- Lower jaw of a clamp that holds five cables where they pass from a fixed base to a figure turning 95° each way. The turning tugs at them; none may creep.
- Datum: the top of a fixed 4 mm lid, midway between two M4 threads 60 mm apart.
- Cables lie side by side, square to the line of the threads. From one end: 9 mm at +20, 9 mm at +9, 6 mm at −0.5, 8 mm at −10 and 6 mm at −19.5.
- A matching cap presses from above; its two screws pass through to the lid.
- The cables run on over a turning flange, whose screw heads rise 13 mm above the lid from 27 mm beyond the datum. They must not touch.
- Indoors, ten a year.

Five grooves of three sizes in a small block would mean several cutters on a mill. Sintered in PA12, they cost nothing extra, and ten a year need no tool.

The block is 27 mm high, to the cables' middles. The thickest cable's underside is then 27 − 4.5 = 22.5 mm above the lid, 9.5 mm clear of the turning screw heads.

Each half-round groove has its cable's own diameter, with a rib 2 mm wide and 0.3 mm high across its middle. The rib bites into the jacket and stops it creeping; the rest of the 22 mm length only supports.

At least 2 mm of wall stays between neighbouring cables. The body is 72 mm long, which leaves 3.75 mm outside the 4.5 mm screw holes.

The part in build123d (millimetres):

```python
"""Harness block. Its top, at the cables' middles, is z = 0; the lid's top, the datum, is z = -27."""

from typing import NamedTuple
from build123d import *

X = Vector(1, 0, 0)
Z = Vector(0, 0, 1)
UP = (Align.CENTER, Align.CENTER, Align.MIN)
DOWN = (Align.CENTER, Align.CENTER, Align.MAX)
CLEARANCE = {3: 3.4, 4: 4.5, 5: 5.5, 6: 6.6, 8: 9, 10: 11}
CAP = {3: (5.5, 2.5), 4: (7, 3), 5: (8.5, 4), 6: (10, 5), 8: (13, 6), 10: (16, 8)}  # ISO 4762: head, key
SUNK = 2.24  # ISO 10642: head over thread diameter
RECESS = 2
SPOT = 1


class Bolts(NamedTuple):
    """Equal screws. Each place lies on the face that is screwed into, with z toward the head, which bears at grip."""
    places: list
    m: int
    grip: float
    length: float
    head: str = "cap"

    def at(self, *frames):
        return self._replace(places=[frame * place for frame in frames for place in self.places])


def facing(normal, *points):
    return [Plane(Vector(p), z_dir=normal).location for p in points]


def bore(places, d, top, bottom):
    with Locations(*[place * Pos(0, 0, bottom) for place in places]):
        Cylinder(d / 2, top - bottom, align=UP, mode=Mode.SUBTRACT)


def clear(bolts, well=0.0, start=0.0, room=1.0, series=CLEARANCE):
    """Clearance holes with the head's seat, and a counterbore of that depth above it."""
    d, head = series[bolts.m], SUNK * bolts.m
    bore(bolts.places, d, bolts.grip, start)
    if bolts.head == "sunk":
        with Locations(*[place * Pos(0, 0, bolts.grip) for place in bolts.places]):
            Cone(d / 2, head / 2, (head - d) / 2, align=DOWN, mode=Mode.SUBTRACT)
    if well:
        bore(bolts.places, CAP[bolts.m][0] + room, bolts.grip + well, bolts.grip)


class Slewing(NamedTuple):
    """A bolted crossed-roller ring."""
    inside: float
    outside: float
    width: float
    rollers: float
    holes: int
    inner_circle: float
    outer_circle: float
    m: int
    sink: float


BASE_RING = Slewing(80, 165, 22, 124, 10, 97, 148, 5, 5.4)
PLATE_Z = 22
PLATE_T = 12
PLATE_TOP = PLATE_Z + PLATE_T
SPACER_T = 7
WHEEL_T = 10
WHEEL_Z = PLATE_TOP - RECESS + BASE_RING.width + SPACER_T - SPOT
DRIVE_ROOM = WHEEL_Z + WHEEL_T + 2 - PLATE_TOP
DRIVE_SPACER = DRIVE_ROOM + 2 * SPOT
GUARD_T = 4
GUARD_Z = PLATE_TOP - SPOT + DRIVE_SPACER
GUARD_TOP = GUARD_Z + GUARD_T
HARNESS_CABLES = {"rail A": (9, 20, 14.5), "rail B": (9, 9, 5.5), "pelvis bus": (6, -0.5, -2), "rail C": (8, -10, -9), "chest bus": (6, -19.5, -16)}
CLAMP, CLAMP_SIZE, CLAMP_CAP = Pos(-100, 0, 104), (22, 72), 9  # holds it clear of the turning flange
CLAMP_BOLTS = Bolts(facing(Z, *[(0, k * (CLAMP_SIZE[1] / 2 - 6), GUARD_TOP - CLAMP.position.Z) for k in (1, -1)]), 4, CLAMP.position.Z + CLAMP_CAP - GUARD_TOP, 40)
high = GUARD_TOP - CLAMP.position.Z

with BuildPart() as jaw:
    with BuildSketch():
        RectangleRounded(*CLAMP_SIZE, 4)
    extrude(amount=high)
    for d, y, _ in HARNESS_CABLES.values():
        bore(facing(X, (0, y, 0)), d - 0.6, 1, -1)
        bore(facing(X, (0, y, 0)) + facing(-X, (0, y, 0)), d, CLAMP_SIZE[0], 1)
    clear(CLAMP_BOLTS)

result = jaw.part
```
